A servo link pulls and pushes a drone's flap through this part, which sits inside the flap. Take the hinge line on the underside as datum. The flap is a wedge 55 mm long and 11.5 mm high in front: a flat 0.5 mm skin below and a 0.75 mm formed shell above, whose front wall leans back 8° and has a slot 6.5 mm wide. The link's clevis has a 2 mm pin and a 2.4 mm gap, and comes from ahead, nearly level. With the flap neutral, its pin lies 2.8 mm ahead of the hinge and 7 mm above it. The flap moves 5° up and 60° down. Expect 33 N in flight, and about 200 N if the flap jams at the end of its travel. We make 80 a year.

The pin sits 7.6 mm from the hinge and leans 22° forward at neutral. It thus swings from 27° ahead of upright to 38° behind, and keeps about 6 mm of height or more for the link to work on.

The load has to spread into thin skins. The body is therefore a block 24 mm wide that fills the wedge back to 30 mm, glued to the flat skin and the shell. Two pockets lighten its rear. Nylon powder printing makes this shape without a tool.

A blade 2.2 mm thick reaches out through the slot to the pin, with 0.1 mm free on each side in the clevis. The eye is 4.4 mm across with a 2.03 mm hole, which leaves 5.2 mm² of nylon: 6 MPa in flight. A jam makes 38 MPa there. The blade's root, where it leaves the block, is 7 mm high and fares worse with the flap fully down: the link then works across it on a lever of 4.9 mm. In flight that bends it with 33 × 4.9 / 18 mm³ = 9 MPa, but in a jam with 200 × 4.9 / 18 = 54 MPa. Printed nylon stands about 48 MPa, so a jam at full flap will probably break the horn. The horn must therefore be printed in aluminium, from the same file: that stands over 150 MPa. Until it is, change the whole flap after any jam, even if it looks whole, as the horn is glued inside it.

CAD program (build123d, mm):

```python
"""Flap horn."""

import math
from collections import namedtuple
from build123d import *

GLUE = 0.05  # bond line
Panel = namedtuple("Panel", "lead trail rake upper lower root end tip wall")
WING = Panel(
    lead=[(0, 0), (250, 7), (500, 17), (750, 33), (900, 52), (1050, 76), (1200, 106), (1350, 144), (1430, 174), (1475, 208), (1497, 245), (1504, 268)],
    trail=277, rake=0, upper=(0.145, 0.8, 1.5), lower=(0.038, 0.3, 3.2),  # slope, share of the chord from which it is flat, fullness of the nose
    root=98, end=1400, tip=1504, wall=0.7)
EDGE = 0.7  # half the trailing edge's thickness
Surface = namedtuple("Surface", "panel start end chords lean travel drawn link lever horn notch")
FLAP = Surface(WING, 100, 759, (55, 55), lean=8, travel=(-5, 60), drawn=48, link=320, lever=7.6, horn=-22, notch=9.5)
HINGE_GAP = 0.5
SHELL_WALL, SHELL_R, SHELL_DRAFT, FLAT_SKIN = 0.75, 1.6, 3, 0.5  # a formed shell on a flat skin
EYE_R = 2.2
CLEVIS_PIN = 2
LINK_HOLE = CLEVIS_PIN + 0.03  # a horn's eye is sintered a little tight, and opened by hand with a reamer
HORN_T = 2.2


def block(xs, ys, zs):
    return Solid.make_box(xs[1] - xs[0], ys[1] - ys[0], zs[1] - zs[0], Plane((xs[0], ys[0], zs[0])))


def spot(place, *point):
    return (place * Pos(*point)).position


def flat_point(panel, x, ahead):
    """On the flat side of a panel, ahead of its trailing edge."""
    return Vector(x, panel.trail + panel.rake * x - ahead, -panel.lower[0] * ahead - EDGE)


def hinge_at(s):
    start, end, slope = flat_point(s.panel, s.start, s.chords[0]), flat_point(s.panel, s.end, s.chords[1]), s.panel.lower[0]
    return Location(Plane(start, x_dir=end - start, z_dir=(slope * s.panel.rake, -slope, 1)))


def corners(s):
    """Of a surface in its hinge's frame: both ends of the hinge, then the trailing edge from tip to root."""
    plan = ((s.start, s.chords[0]), (s.end, s.chords[1]), (s.end, 0), (s.start, 0))
    return [Vector(p.X, p.Y) for p in (spot(hinge_at(s).inverse(), flat_point(s.panel, *c)) for c in plan)]


def back_plane(s):
    """The sloping side of a surface, in its hinge's frame."""
    _, _, tip, root = corners(s)
    wedge = math.degrees(math.atan(s.panel.upper[0]) + math.atan(s.panel.lower[0]))
    return Plane(Location(Plane(root + Vector(0, 0, 2 * EDGE), x_dir=tip - root)) * Rot(-wedge, 0, 0))


def horn_pin(s, angle):
    return spot(Rot(-angle - s.horn, 0, 0), s.link, 0, s.lever)


def shell_body(s, inset=0):
    """The wedge of a control surface, run on past its rim and its trailing edge."""
    root, far, tip_edge, root_edge = corners(s)

    def wall(a, b, lean, back=0.0):
        """The plane over the line from a to b that leans to its left."""
        return Plane(Location(Plane(a + Vector(0, 0, FLAT_SKIN), x_dir=b - a)) * Pos(0, back) * Rot(90 - lean, 0, 0))

    with BuildPart() as wedge:
        add(block((-20, far.X + 20), (-20, 80), (-4 - inset, 20)))
        for side in (back_plane(s), wall(root, far, s.lean, HINGE_GAP), wall(far, tip_edge, SHELL_DRAFT), wall(root_edge, root, SHELL_DRAFT)):
            split(bisect_by=side.offset(-inset), keep=Keep.BOTTOM)
        split(bisect_by=wall(tip_edge, root_edge, 0, -4 - inset), keep=Keep.BOTTOM)
        open_edges = wedge.faces().sort_by(Axis.Z)[0].edges() + wedge.faces().sort_by(Axis.Y)[-1].edges()
        fillet([edge for edge in wedge.edges() if edge not in open_edges], SHELL_R - inset)
    return wedge.part.solid()


s = FLAP

pin = horn_pin(s, 0)
with BuildPart() as horn:
    add(shell_body(s, SHELL_WALL + 3 * GLUE).moved(Pos(-s.link, 0, 0)) & block((-12, 12), (0, 30), (FLAT_SKIN, 20)))
    with GridLocations(13, 1, 2, 1):
        add(block((-3.5, 3.5), (10, 31), (0, 20)), mode=Mode.SUBTRACT)
    with BuildSketch(Plane.YZ):
        with Locations((pin.Y, pin.Z)):
            Circle(EYE_R)
        Polygon((3, 1.5), (9, 1.5), (9, s.notch - 0.5), align=None)
        make_hull()
        with Locations((pin.Y, pin.Z)):
            Circle(LINK_HOLE / 2, mode=Mode.SUBTRACT)
    extrude(amount=HORN_T / 2, both=True)

result = horn.part
```
